Inside a lubrication distributor, a single loose part has to do all the switching. It lives in a round pocket of 5 mm bore. Measured from the pocket's floor, a flat roof lies at 6.5 mm, and a side notch that leads to the metering piston begins at 5.3. The floor has a central 1.6 mm feed hole, the roof a central 1.2 mm outlet hole.

When the pump applies 12 to 28 bar at the feed, the part must shut the outlet and let oil through to the notch, losing no more than about 2 bar. When the feed drops below 1 bar, oil stored at 5 to 7.5 bar comes back through the notch. The part must then shut the feed and open the outlet, with no help from a spring. Nothing may leak back to the feed at rest.

The fluid is mineral oil, at up to one cycle a minute. Yearly need: 60,000.

With no spring allowed, the oil itself must move the part, so it needs a skirt that seals one way. NBR suits mineral oil, and compression moulding gives foot, lip and stem in one piece.

It is 5.5 mm long in a 6.5 mm space, so it travels 1 mm. The flat foot shuts the feed hole; the 2.4 mm stem covers the 1.2 mm outlet by 0.6 all round. The foot is 4.4 mm across and leaves a 4.4 mm² ring for oil, twice the feed hole's area.

The lip is 5.4 mm across in the 5 mm bore, squeezed 0.2 each side. It is 0.6 thick at its root and free over 2.4 mm of height, so that it can fold inward; the loss this causes is to be tested. Lifted, its edge is 4.4 mm up, still below the notch.

The mould parts at the rim, which is 5.1 mm across, so flash stays off the sealing edge. The mould's ring behind the lip is only 0.35 mm thick at its tip and will need care.

CAD program (CadQuery, mm):

```python
"""Umbrella valve. The foot guides it, with 4.4 mm2 of passage round it, and the stem shuts the outlet. The lip, free down to
the foot, folds in under pump pressure and lets oil pass upward only; its rim stands back from the sealing edge."""

import cadquery as cq

VALVE_L, VALVE_FOOT_D, VALVE_FOOT_L, VALVE_STEM_D, VALVE_TAPER = 5.5, 4.4, 1.3, 2.4, 0.1
LIP_D, LIP_Z, LIP_T, RIM_D, RIM_Z = 5.4, 3.4, 0.6, 5.1, 3.7
outline = [(VALVE_FOOT_D - VALVE_TAPER, 0), (VALVE_FOOT_D, VALVE_FOOT_L), (LIP_D, LIP_Z), (RIM_D, RIM_Z), (RIM_D - 2 * LIP_T, RIM_Z),
                   (VALVE_FOOT_D - 2 * LIP_T, VALVE_FOOT_L), (VALVE_STEM_D + VALVE_TAPER, VALVE_FOOT_L), (VALVE_STEM_D, VALVE_L)]

result = (
    cq.Workplane("XZ")
    .polyline([(0, 0), *[(d / 2, z) for d, z in outline], (0, VALVE_L)])
    .close()
    .revolve(360, (0, 0, 0), (0, 1, 0))
)
```
